- Hangs a cart's battery under its frame, and must come down with the battery alone.
- Datum: middle of the pack in plan, z 0 at the hanging faces; y forward.
- Pack: 250 (x) x 185 (y) x 85 mm, 6.5 kg, shocks of 3 g, with 5.5 mm of foam at front and rear.
- Hanging points: M5 threads at (±90, ±120), under cross tubes 30 mm wide.
- A hold-down strap over the pack is fixed at (±141, 0), from above.
- A belly cover lies against the tray's underside at z -94, with M5 screws from below at (±139, 50).
- A neighbour's tongue, 28 mm wide, comes from the front at z 0 and ends at y 109.
- A camera's round hood hangs in front, about (0, 180), and widens downward to 96 mm across at z -98.
- Sensor leads run fore and aft near x -136.
- 300 a year, indoors.

A hat section does the job in one strip: a floor, two walls and two flanges that reach the threads. It is 2 mm DC01, laser cut and folded, then powder coated.

The walls stand 196 mm apart inside, the pack's 185 mm plus two foams. They are only 220 mm wide, so the sensor leads pass beside them and stay in place when the tray drops. Between the walls the floor widens to 304 mm, to reach the strap's studs and the cover's nuts. Both are pressed in, because 2 mm sheet is thin for M5 threads.

At 3 g the pack weighs 191 N, or 96 N a flange, 20 mm from its wall. That bends the flange at under 20 N/mm², averaged over its width. The front flange has an open slot, 46 mm wide, so the tray comes straight down past the tongue. The tongue alone would need only 34 mm. Further down, though, the corners of so narrow a slot would pass the rim of the camera's hood with only 0.1 mm to spare, less than folded sheet holds. At 46 mm they clear it by 2.5 mm.

The model, in build123d:

```python
"""Battery tray. The sensors' leads pass beside its walls, so that it comes down with the battery alone.

Here z = 0 is the floor's underside, 94 below the hanging faces."""

from build123d import *

RIGHT = (1, 0, 0)
SIDES = (-1, 1)  # left, right; the cart drives toward +y, and the constants named _Y or _YS count from its rear face
CLEAR = {3: 3.4, 4: 4.5, 5: 5.5, 6: 6.6, 8: 9}
CLINCH = {3: (4.2, 6.3, 1.5), 4: (5.4, 7.9, 2), 5: (6.4, 8.7, 2)}  # self-clinching nuts: hole, body, height
RIVET_NUT = {5: (7, 10, 1, 12, 5.5), 6: (9, 13, 1.5, 14, 6.5)}  # hole, head, head height, length, thread length
SHEET, BEND = 2, 2  # trays and brackets: thickness, inside radius
DECK = 240
SHELL_WALL = 4
PLATE_T = 3
TUBE = 30
FRAME_TOP = DECK - SHELL_WALL - PLATE_T
FRAME_UNDER = FRAME_TOP - TUBE
HANG_Z = FRAME_UNDER - RIVET_NUT[5][2]  # all that hangs under the frame seats on the heads of rivet nuts
MIDDLE_Y = 470
HANG_X = 90
CASTOR_Y = 775
CASTOR_SPAN = 130
MEMBER_YS = (MIDDLE_Y, CASTOR_Y - CASTOR_SPAN / 2, CASTOR_Y + CASTOR_SPAN / 2)
FLOOR_Z = 108
BATTERY, BATTERY_Y, BATTERY_TRAY_W, BATTERY_TRAY_L, BATTERY_WALL_W = (250, 185, 85), 590, 304, 200, 220
STRAP_SCREW_X = 141
BELLY_BATTERY_SCREW = (139, 50)
TONGUE_W, TONGUE_Y = 28, 699  # the neighbour's tongue: its width, and where it ends


def block(xs, ys, zs, mode=Mode.ADD):
    with Locations((min(xs), min(ys), min(zs))):
        Box(*[abs(b - a) for a, b in (xs, ys, zs)], align=Align.MIN, mode=mode)


def holes(places, d, depth):
    """Holes that go in against each place's z."""
    with Locations(*places):
        Cylinder(d / 2, depth, align=(Align.CENTER, Align.CENTER, Align.MAX), mode=Mode.SUBTRACT)


def outline(points, radii=()):
    """A polygon; radii belong to its corners in turn."""
    with BuildSketch() as sketch:
        with BuildLine():
            Polyline(*points, close=True)
        make_face()
        for point, radius in zip(points, radii):
            if radius:
                fillet(sketch.vertices().sort_by_distance(Vector(point))[0], radius)
    return sketch.sketch


def strip(path, t, radii):
    """The section of a bent sheet: the metal lies left of path, radii are the bends' inside ones."""
    points = [Vector(p) for p in path]
    ways = [(b - a).normalized() for a, b in zip(points, points[1:])]
    lefts = [Vector(-w.Y, w.X) for w in ways]
    far = [p + (a + b) * (t / (1 + a.dot(b))) for p, a, b in zip(points, lefts[:1] + lefts, lefts + lefts[-1:])]
    radii = radii if isinstance(radii, list) else [radii] * (len(path) - 2)
    outside = [a.cross(b).Z > 0 for a, b in zip(ways, ways[1:])]
    near_radii = [r + t * o for r, o in zip(radii, outside)]
    far_radii = [r + t * (not o) for r, o in zip(radii, outside)]
    return outline(points + far[::-1], [0, *near_radii, 0, 0, *far_radii[::-1], 0])


def hat(half, height, flange):
    """A floor on z = 0 with two walls, and a flange turned out at the top of each."""
    return strip([(-flange, height - SHEET), (-half, height - SHEET), (-half, 0), (half, 0), (half, height - SHEET), (flange, height - SHEET)], SHEET, BEND)


def across_x(sketch, xs):
    """Extrudes a (y, z) section from one x to another."""
    extrude(Plane.YZ.offset(xs[0]) * sketch, amount=xs[1] - xs[0], dir=RIGHT)


def about(size):
    return -size / 2, size / 2


TRAY_H = HANG_Z - FLOOR_Z
BATTERY_CLINCHES = [(s * BELLY_BATTERY_SCREW[0], BELLY_BATTERY_SCREW[1]) for s in SIDES]
BATTERY_HANGS = [(s * HANG_X, y - BATTERY_Y) for y in MEMBER_YS[:2] for s in SIDES]

with BuildPart() as tray:
    across_x(hat(BATTERY_TRAY_L / 2, TRAY_H, BATTERY_Y - MIDDLE_Y + TUBE / 2), about(BATTERY_WALL_W))
    block(about(BATTERY_TRAY_W), about(BATTERY[1]), (0, SHEET))
    block(about(TONGUE_W + 18), (TONGUE_Y - 3 - BATTERY_Y, BATTERY_TRAY_L), (TRAY_H - SHEET, TRAY_H), Mode.SUBTRACT)  # passes the sensor plate's tongue and, further down, the camera hood's rim
    holes([(*p, TRAY_H) for p in BATTERY_HANGS], CLEAR[5], SHEET)
    holes([(s * STRAP_SCREW_X, 0, SHEET) for s in SIDES], 5, SHEET)
    holes([(*p, SHEET) for p in BATTERY_CLINCHES], CLINCH[5][0], SHEET)

result = tray.part
```
